Two such plates, 70 mm apart inside, carry one side's running gear on a tracked robot. Places are (forward of the robot's middle, above ground), mm.

- Welded cross tubes, ends 42: (453, 284), (83, 384), (-286, 284).
- Welded arm-pivot collars, 22 spigots, 30 outside: (509, 258), (341, 258), (110, 241), (-131, 241).
- Welded shock bosses, 18 spigots: (382, 330), (153, 324), (-86, 321), (-348, 316); up to 5 kN per pair.
- Roller axles, 20: (180, 435), (-222, 435).
- The idler's axle, 32 over its collar, enters from the front and slides from 543 to 610 at height 355.
- Tabs 30 long, 5 thick: at 451 and 515, heights 326.5 and 383.5; one upright at (402.5, 355).
- From behind, an 8 mm hexagon key turns a headless screw that ends at (358, 357), and a socket turns its lock nut, 24 across flats.
- Track lugs pass 20 above the roller axles and 60 from the idler's.
- Mud, stones. 240 a year.

Every interface is a hole or a slot in one plane, so this is a laser-cut plate. In 6 mm S355, half of a 5 kN shock load on an 18 mm boss presses at only 23 MPa.

Holes for welded pieces have 0.3 mm of play. The roller bores are cut at 19 mm, and after welding are core-drilled and reamed to 20, in line through both plates. Cut at the finished 20 mm, they would leave the reamer nothing.

The outline follows the track's lugs. Ears of 18 mm radius round the rollers stay 2 mm below them. The nose ends at 594, while the lugs reach 603 with the idler drawn back. A 36 mm slot, open at the front, lets the idler's axle in.

The rear tube's hole would leave only 5 mm to the lower edge, so a lobe of 38 mm radius surrounds it. Below the pivots the edge drops, to leave metal for the collars' welds.

A window behind 358 admits the key and the socket. Three large holes, two of 50 and one of 75 mm, save weight. There are also small holes of 5 and 6 mm.

The model, in CadQuery:

```python
"""Side plate."""

import math
import cadquery as cq

WELD_GAP = 0.3  # play of spigots and tabs that are welded in
MOUNTS = [(453, 284), (83, 384), (-286, 284)]  # the cross tubes, which fit over stub axles on the hull
BAND = 23
TREAD = 9
ROAD_R = 70
AXLE_Z = TREAD + BAND + ROAD_R
IDLER = (583, 355)
ROLLERS = [(180, 435), (-222, 435)]
BEARING_D = 20
REAM_STOCK = 1  # left in the roller bores, which are core-drilled and reamed to BEARING_D after welding, in line through both plates
PLATE_T = 6
PLATE_LINE = [(594, 379), (582, 395), (560, 408), (236, 430), (180, 434), (-222, 434), (-337, 411), (-371, 389), (-371, 308), (-339, 264), (-315, 258),
              (-189, 258), (-152, 222), (-118, 222), (-101, 258), (52, 258), (94, 222), (129, 222), (144, 258), (297, 258), (320, 237),
              (534, 237), (534, 252), (543, 271), (575, 305), (594, 331)]  # the nose stays inside the track's lugs with the idler drawn right back
PLATE_WINDOW = [(358, 381), (258, 389), (258, 318), (358, 326)]
PLATE_HOLES = [((193, 349), 50), ((-47, 333), 50), ((-186, 338), 75)]
SKIRT_HOLE_D, SKIRT_HOLES = 6, [(411, 404), (411, 273), (55, 404), (55, 273), (-295, 404), (-220, 273)]
RIGGING_HOLES = [(491, 279), (318, 274), (87, 258), (-157, 258)]
EAR_R, LOBE_R, IDLER_SLOT = 18, 38, 36
TUBE_D = 42
PIVOTS = [(509, 258), (341, 258), (110, 241), (-131, 241)]
FRONT_ARM_L = 190
ARM_L = 242
COLLAR_SPIGOT = 22
SHOCK_ON_ARM = 44
SHOCK_L = 197
SHOCK_TOP_Y = [382, 153, -86, -348]
SHOCK_BOSS = (24, 18)
SLIDE = 40
GUIDE_T = 5
GUIDE_GAP = 52
GUIDE_TABS = (451, 515)
TAB_L = 30
BLOCK_Y = 400


def towards(point, length, angle):
    return point[0] + length * math.cos(math.radians(angle)), point[1] + length * math.sin(math.radians(angle))


ARM_LENGTHS = [FRONT_ARM_L] + 3 * [ARM_L]
ARM_ANGLES = [math.degrees(math.asin((pivot[1] - AXLE_Z) / length)) for pivot, length in zip(PIVOTS, ARM_LENGTHS)]
ROAD_WHEELS = [towards(pivot, -length, angle) for pivot, length, angle in zip(PIVOTS, ARM_LENGTHS, ARM_ANGLES)]
SHOCK_FEET = [towards(wheel, SHOCK_ON_ARM, angle) for wheel, angle in zip(ROAD_WHEELS, ARM_ANGLES)]
SHOCK_TOPS = [(y, foot[1] + math.sqrt(SHOCK_L**2 - (y - foot[0]) ** 2)) for y, foot in zip(SHOCK_TOP_Y, SHOCK_FEET)]
GUIDE_ZS = [IDLER[1] + way * (GUIDE_GAP + GUIDE_T) / 2 for way in (-1, 1)]


def outline(points, radius):
    """A closed outline with rounded corners, as thick as the plate."""
    return cq.Workplane("XY").polyline(points).close().extrude(PLATE_T).edges("|Z").fillet(radius)


plate = (
    outline(PLATE_LINE, 6)
    .pushPoints(ROLLERS)
    .circle(EAR_R)
    .extrude(PLATE_T)
    .pushPoints([MOUNTS[2]])
    .circle(LOBE_R)
    .extrude(PLATE_T)
    .pushPoints([IDLER])
    .slot2D(2 * SLIDE + IDLER_SLOT, IDLER_SLOT)  # for the idler's axle, open to the front
    .cutBlind(PLATE_T)
    .cut(outline(PLATE_WINDOW, 8))
    .pushPoints([(y, z) for y in GUIDE_TABS for z in GUIDE_ZS])
    .rect(TAB_L + WELD_GAP, GUIDE_T + WELD_GAP)
    .cutBlind(PLATE_T)
    .pushPoints([(BLOCK_Y + GUIDE_T / 2, IDLER[1])])
    .rect(GUIDE_T + WELD_GAP, TAB_L + WELD_GAP)
    .cutBlind(PLATE_T)
)
for diameter, places in [(COLLAR_SPIGOT + WELD_GAP, PIVOTS), (SHOCK_BOSS[1] + WELD_GAP, SHOCK_TOPS), (BEARING_D - REAM_STOCK, ROLLERS), (TUBE_D + WELD_GAP, MOUNTS),
                         (SKIRT_HOLE_D, SKIRT_HOLES), (5, RIGGING_HOLES), *[(d, [p]) for p, d in PLATE_HOLES]]:
    plate = plate.pushPoints(places).circle(diameter / 2).cutBlind(PLATE_T)

result = plate
```
